The lever shaft of a small hydraulic press leaves its block through this part, which holds the outer bearing and keeps the oil in. Depths in mm from the block's side face, on the shaft's axis.

1. The block has a bore of 32 H7, with a recess 37.5 across and 3 deep at its mouth.
2. A steel plate with a 32 window is screwed flat on the face.
3. The shaft is 16 across. Its web, 26 across, faces this part at depth 18.2 and may push lightly against it; the bearing must take no thrust.
4. Stock bearing: drawn cup, 16x22x12. Stock seal: 16x24x5.
5. The bearing's load is 1.6 kN, across the shaft.
6. Behind it lies oil without pressure.
7. Shaft and housing must come out together for service.
8. Yearly need: 300.

One sleeve carries bearing and seal, so both bores are turned in line with the outside that centres it. The load is mild: 1.6 kN over 22 x 12 is 6 MPa. That lets me use 303 stainless, which cuts freely.

The pilot is 31.95 across and ends at depth 18, which leaves the web 0.2 of play. The bearing is pressed in 0.3 below that end, so the web meets the housing and never the bearing's lip.

At the outside, a bore 24 x 5.5 takes the seal. A flange 37 across and 3 thick fills the block's recess flush, and the plate overlaps it by 2 all round, so the housing needs no screws of its own. With the plate off, it pulls out with the shaft. An O-ring groove 2.7 wide and 1.5 deep seals the outside; the wall under it is still 3.5.

The model, in CadQuery:

```python
"""Shaft housing. A cartridge for the outer bearing and the seal. With the stop plate off, it pulls out with the shaft."""

import cadquery as cq

SLIP = 0.05
EDGE = 0.5  # chamfer
FINE_EDGE = 0.3
BLOCK_RIGHT = 115
PUMP_X = 85
CRANK_ROOM_D = 32
CRANK_ROOM_W = 24
OUTER_BEARING_D = 22
CRANK_FLOOR_X = PUMP_X - CRANK_ROOM_W / 2
HOUSING_REACH = BLOCK_RIGHT - CRANK_FLOOR_X - CRANK_ROOM_W
HOUSING_HEAD_D = 37
HOUSING_HEAD_T = 3
HOUSING_GROOVE_Z = -12
HOUSING_GROOVE_DEPTH = 1.5
HOUSING_GROOVE_W = 2.7
LIP_SEAL_D = 24
LIP_SEAL_DEPTH = 5.5


pilot = CRANK_ROOM_D - SLIP
housing = (
    cq.Workplane("XY")
    .circle(pilot / 2)
    .extrude(-HOUSING_REACH)
    .faces(">Z")
    .workplane()
    .circle(HOUSING_HEAD_D / 2)
    .extrude(-HOUSING_HEAD_T)
    .faces(">Z")
    .workplane()
    .cboreHole(OUTER_BEARING_D, LIP_SEAL_D, LIP_SEAL_DEPTH)
)
housing = housing.faces(">Z").edges().chamfer(EDGE)
housing = housing.faces("<Z").edges(cq.selectors.RadiusNthSelector(-1)).chamfer(EDGE)
housing = housing.faces("<Z").edges(cq.selectors.RadiusNthSelector(0)).chamfer(FINE_EDGE)

groove = (
    cq.Workplane("XY", origin=(0, 0, HOUSING_GROOVE_Z))
    .circle(CRANK_ROOM_D / 2)
    .circle(CRANK_ROOM_D / 2 - HOUSING_GROOVE_DEPTH)
    .extrude(HOUSING_GROOVE_W)
)

result = housing.cut(groove)
```
